A rod holds a vehicle's rear axle sideways, and at each end its ball joint hangs on an M16 bolt under a steel lug. From the ball's centre, the ball's flat faces lie 10.5 mm up and down and are 19.4 mm across; the lug's face is 20 mm up, and the nut bears 20 mm down. This part fills both gaps. The joint's housing, 42 mm across and 15 mm thick, tilts by up to 10° and must touch nothing. The rod pulls with 3.7 kN, and the bolt is to clamp with 20 kN. Road spray; 800 a year.

Each gap is 20 - 10.5 = 9.5 mm, so one sleeve of that length serves above and below the ball.

It must be slim, because the tilting housing comes close. Beside a sleeve of 22 mm, the housing's face at 10° stands 7.5 / cos 10° + 11 × tan 10° = 9.6 mm from the ball's centre, 0.9 mm short of the sleeve's end. The bore of 16.3 mm clears the bolt.

The rod's pull bends the joint at the lug with 3.7 kN × 20 mm = 74 Nm, or 101 MPa in the sleeve. The clamp presses it with 20,000 / 171 = 117 MPa, so the joint stays closed.

The tight spot is the ball's face. With 0.5 mm chamfers they touch only from 17.3 to 19.4 mm, about 60 mm², at some 330 MPa, and the rod's pull adds about 150 on one side. That is beyond the yield of C45, so the edge beds in; the nut's torque must be controlled, and checked again after the first runs. Aluminium would be crushed there.

The sleeve is turned from bar and zinc-plated.

CAD program (build123d, mm):

```python
"""Rod spacer. z runs along the bolt from one end of the sleeve, not from the ball's centre."""

import math
from build123d import *

ROD_SPACER = [(8.15, 0), (11, 0), (11, 9.5), (8.15, 9.5)]


def outline(points):
    """A face through corners (x, y) or (x, y, radius)."""
    edges, runs = [], []
    for before, corner, after in zip(points[-1:] + points[:-1], points, points[1:] + points[:1]):
        p = Vector(*corner[:2])
        a, b = (Vector(*before[:2]) - p).normalized(), (Vector(*after[:2]) - p).normalized()
        radius, half = corner[2] if len(corner) > 2 else 0, math.acos(max(-1, min(1, a.dot(b)))) / 2
        reach = radius / math.tan(half)
        runs.append((p + a * reach, p + (a + b).normalized() * (radius / math.sin(half) - radius) if radius else None, p + b * reach))
    for (start, middle, end), following in zip(runs, runs[1:] + runs[:1]):
        edges += [Edge.make_three_point_arc(start, middle, end)] if middle is not None else []
        edges += [Edge.make_line(end, following[0])] if (following[0] - end).length > 1e-6 else []
    face = Face(Wire(edges))
    return face if face.normal_at().Z > 0 else -face


def broken(profile, size=0.5):
    """A turned profile (radius, z) with a lead-in chamfer on each outside corner."""
    points = []
    for a, p, b in zip(profile[-1:] + profile[:-1], profile, profile[1:] + profile[:1]):
        u, v = Vector(*a[:2]) - Vector(*p[:2]), Vector(*b[:2]) - Vector(*p[:2])
        if len(p) == 2 and p[0] > 0 and v.cross(u).Z > 0 and abs(u.dot(v)) < 1e-9 and min(u.length, v.length) > 2.2 * size:
            points += [(p[0] + w.X * size, p[1] + w.Y * size) for w in (u.normalized(), v.normalized())]
        else:
            points.append(p)
    return points


def turn_about_z(profile, mode=Mode.ADD):
    revolve(Plane.XZ * outline(profile), Axis.Z, mode=mode)


profile = ROD_SPACER

with BuildPart() as part:
    turn_about_z(broken(profile))

result = part.part
```
